Two 698 bearings stand on one 8 mm rotor shaft with 9.5 mm between their inner rings. We need the piece that keeps them apart while an M4 screw in the shaft's end clamps the whole stack with about 2.5 kN. It turns with the shaft at up to 5,100 rpm. The inner rings are 11.5 mm outside, and a fixed circlip between the bearings has lugs that reach in to 11.8 mm diameter. The lower bearing's outer ring slides in its housing under a spring. We use 240 a year.

The clamp force runs straight through this sleeve, so it needs face area, yet it spins inside a standing circlip. An outside of 10.5 mm leaves 0.65 mm to the lugs all round and stays within the inner rings' faces. The 8.1 mm bore slides over the shaft by hand.

Those two diameters give 35 mm² of section: 2,500 / 35 = 71 MPa, well within what 6061-T6 carries. Steel would add weight for no use.

The length is 9.5 mm. A small error there only moves the lower bearing in its sliding seat, and the spring follows it. The sleeve is turned and drilled in one chucking.

CAD program (build123d, mm):

```python
"""Inner spacer."""

from build123d import *

BEARING_W = 6
BEARING_Z = (13.5, 29)
INNER_SPACER = (10.5, 8.1)


def lathe(profile):
    """A solid of revolution about z from (radius, z) corners."""
    with BuildPart() as part:
        with BuildSketch(Plane.XZ):
            Polygon(*profile, align=None)
        revolve(axis=Axis.Z)
    return part.part


def ring(outer, inner, low, high, edge=0):
    r, s = outer / 2, inner / 2
    return lathe([(s, low), (r - edge, low), (r, low + edge), (r, high - edge), (r - edge, high), (s, high)] if edge else [(s, low), (r, low), (r, high), (s, high)])


SPACER_Z = BEARING_Z[0] + BEARING_W

result = ring(*INNER_SPACER, SPACER_Z, BEARING_Z[1])
```
